Three of a toy robot's six legs step together on one carrier. Please design it.

Datum: centre line and floor, at mid stroke; x left, y rearward. The carrier moves round a circle of 5.5 mm radius in the y-z plane without tilting. Leg stems of nylon enter from above at 50.5 mm radius, one straight back and two at 120 degrees to it. Each is 6 mm thick for 3 mm, then 4.8 mm, and needs a seat 6.2 mm long. Their shoulders rest at z = 32.6 (back) and 27.

A plate hangs down at x = 16, y = −6. Its 4.5 x 8.5 mm end reaches z = 35.5 and has a 1.75 mm hole from below.

In the middle, a second carrier's underside lies at z = 49.2 and moves oppositely. Fixed hips at 27 mm radius reach down to z = 47.5, and a fixed dish's rim up to 24.6. Two screw heads inside the dish, at x = ±10, y = 0, reach up to 25.4. The arms pass 17 mm wide windows.

Pressing the toy's head puts 32 N upward on the back stem. 200,000 a year.

The stems turn in this piece, and acetal runs well on nylon, so it is an acetal moulding.

The room sets the arms' height. In the middle their top is at z = 37.7: the two carriers close by 11 mm, which leaves 0.5. Further out they rise to 40.5, 1.5 mm under the hips at the top of the stroke. The underside is at 31.2, which leaves 0.3 mm over the dish's screw heads at the bottom of the stroke. The arms are 6.4 mm wide; a front one shifts 4.8 mm each way in its window, so it needs 16 of the 17 mm. They are cored from below under a 2.3 mm roof, to keep the walls even.

The back arm is weakest near the centre: 32 N × 46 mm / 33 mm³ = 45 MPa. That is acceptable for a short push only.

Each arm ends in an eye with a stepped bore and a 1.3 mm wall. The plate's end sits 7.5 mm deep in a socket with 1.6 mm walls. These take the bending, and a screw from below only keeps it in.

CAD program (CadQuery, mm):

```python
"""Back tripod."""

import math
import cadquery as cq

DRAFT = 1
PIN_DRAFT = 0.6
PLAY = 0.2  # on the diameter of a running fit
SEAT = 2
SMALL_BOSS_D = 4.4
SMALL_CLEAR_D = 2.4
EYE_R, EYE_Z, MID_RISE = 50.5, 31.5, 5.6  # the carrier's knuckles at mid stroke; the arm straight back ends higher
STEM_D, STEM_ROOT, STEM_L = 4.8, 4.5, 6.2  # swivel: the stem's tip, pin axis to shoulder, then the stem
STEM_FOOT_D, STEM_FOOT_L, EYE_WALL = 6, 3, 1.3  # the stem is thicker at its shoulder
BAR_Z0, BAR_Z1, HUMP_Z = 31.2, 37.7, 40.5
ARM_W, ARM_TIP_W, ARM_ROOF, CELL_W, ARM_CELLS = 6.4, 4.8, 2.3, 2.2, [(3.5, 12.5), (14, 24.5), (26, 34), (35.5, 42.5)]  # the arms are cored from below, between these radii
PLATE_X = 13.8
TENON_T = 4.5
TENON_W = 8.5
SOCKET = 7.5
SOCKET_WALL = 1.6
TENON = (-6, 35.5)  # y and z of the end of the left plate


def polar(radius, angle):
    return radius * math.cos(math.radians(angle)), radius * math.sin(math.radians(angle))


def taper(length, angle=DRAFT):
    return abs(length) * math.tan(math.radians(angle))


def rod_z(at, start, end, d, draft=0):
    """A round boss, peg or hole along z, at (x, y): d across at its end, and wider at its start by the draft."""
    origin, way = cq.Vector(*at, start), cq.Vector(0, 0, math.copysign(1, end - start))
    length = abs(end - start)
    if draft:
        return cq.Solid.makeCone(d / 2 + taper(length, draft), d / 2, length, origin, way)
    return cq.Solid.makeCylinder(d / 2, length, origin, way)


def pilot(at, mouth, end, d):
    """A tapping screw's hole: d across at its mouth, and narrower inward by the core pin's draft."""
    return rod_z(at, mouth, end, d - 2 * taper(end - mouth, PIN_DRAFT), PIN_DRAFT)


def rib(start, end, across, up, draft=DRAFT):
    """A block along z that narrows by its draft from start to end; across and up are its spans on x and y."""
    inset = taper(end - start, draft)
    width, depth = across[1] - across[0], up[1] - up[0]
    return (
        cq.Workplane("XY", origin=(sum(across) / 2, sum(up) / 2, start))
        .rect(width, depth)
        .workplane(offset=end - start)
        .rect(width - 2 * inset, depth - 2 * inset)
        .loft(ruled=True)
    )


def about(middle, size):
    return middle - size / 2, middle + size / 2


def arm_section(top):
    """Underside and top of the carrier's arm as (radius, z), from the middle out to its eye."""
    under = [(0, BAR_Z0), (33, BAR_Z0), (EYE_R - 5.5, top - STEM_L), (EYE_R + 30, top - STEM_L)]
    over = [(0, BAR_Z1), (23, BAR_Z1), (26, HUMP_Z), (32, HUMP_Z), (EYE_R - 4.4, top), (EYE_R + 30, top)]
    return under, over


def arm_blade(start):
    """The broad part of the carrier's arm, along x from that radius to the eye, before it is cut to its height."""
    plan = [(start, ARM_W / 2), (ARM_CELLS[-1][0], ARM_W / 2), (EYE_R, ARM_TIP_W / 2)]

    def outline(grow):
        return [(r - grow, half + grow) for r, half in plan] + [(r - grow, -half - grow) for r, half in plan[::-1]]

    return (
        cq.Workplane("XY", origin=(0, 0, 20))
        .polyline(outline(-0.13)).close()
        .workplane(offset=34)
        .polyline(outline(0.22)).close()
        .loft(ruled=True)
    )


def about_z(section, k, inset=0):
    """The ring that has this section of (radius, z), less an inset; its seam lies opposite leg k."""
    outline = cq.Workplane("XZ").polyline(section).close()
    if inset:
        outline = outline.offset2D(-inset, "intersection")
    return outline.revolve(360, (0, 0, 0), (0, 1, 0)).rotate((0, 0, 0), (0, 0, 1), 60 * k + 90)


x, y = PLATE_X + TENON_T / 2, TENON[0]

part = (
    cq.Workplane("XY", origin=(0, 0, BAR_Z1))
    .polyline([(0, 0), (x - 3, -5.5), (x - 3, -0.9), (1, 4)]).close()
    .extrude(BAR_Z0 - BAR_Z1, taper=DRAFT)
)

# Legs count from the front toward the left. This piece is the left carrier, with legs 1, 3 and 5.
for k in (1, 3, 5):
    angle = 60 * k - 90
    eye = polar(EYE_R, angle)
    shoulder = EYE_Z + (0 if k % 3 else MID_RISE) - STEM_ROOT
    under, over = arm_section(shoulder)
    bar = arm_blade(-1).rotate((0, 0, 0), (0, 0, 1), angle)
    part = part.union(bar.intersect(about_z(under + over[::-1], k)))

    below_top = about_z([(0, 15), (over[-1][0], 15), *over[::-1]], k, ARM_ROOF)
    cells = ARM_CELLS if k != 1 else [(ARM_CELLS[0][0], 11), (22.3, ARM_CELLS[2][1]), ARM_CELLS[3]]  # none under the socket
    for span in cells:
        cell = rib(22, 54, span, about(0, CELL_W + 0.2), PIN_DRAFT).rotate((0, 0, 0), (0, 0, 1), angle)
        part = part.cut(cell.intersect(below_top))

    part = part.union(cq.Workplane(obj=rod_z(eye, shoulder, shoulder - STEM_L, STEM_FOOT_D + PLAY + 2 * EYE_WALL - 0.1, PIN_DRAFT)))

    # the stepped bore in which a swivel's stem turns, greased, with its lead-in
    part = (
        part.cut(rod_z(eye, shoulder, shoulder - STEM_FOOT_L - PLAY, STEM_FOOT_D + PLAY))
        .cut(rod_z(eye, shoulder, shoulder - STEM_L - 1, STEM_D + PLAY))
        .cut(rod_z(eye, shoulder, shoulder - 0.5, STEM_FOOT_D + PLAY - 0.4, 45))
    )

part = part.cut(pilot((0, 0), BAR_Z1, BAR_Z1 - 4, 2))  # cored where arms and web meet

# for the walking plate
end = TENON[1]
socket = (
    cq.Sketch()
    .rect(TENON_T + 2 * SOCKET_WALL + 0.1, TENON_W + 2 * SOCKET_WALL + 0.1)
    .vertices()
    .fillet(2.2)
)
for height in (end + SOCKET - BAR_Z1, BAR_Z0 - BAR_Z1):
    part = part.union(cq.Workplane("XY", origin=(x, y, BAR_Z1)).placeSketch(socket).extrude(height, taper=PIN_DRAFT))

across, up = about(x, TENON_T + 0.18), about(y, TENON_W + 0.18)
lead_across, lead_up = about(x, TENON_T + 0.18 + 2 * 0.3), about(y, TENON_W + 0.18 + 2 * 0.3)
part = (
    part.cut(rib(end + SOCKET, end, across, up, 0.55))
    .cut(rib(end + SOCKET, end + SOCKET - 0.5, lead_across, lead_up, 45))
    .cut(rod_z((x, y), BAR_Z0 - 1, end - SEAT, SMALL_BOSS_D + 0.3))
    .cut(rod_z((x, y), BAR_Z0, end, SMALL_CLEAR_D))
)

result = part
```
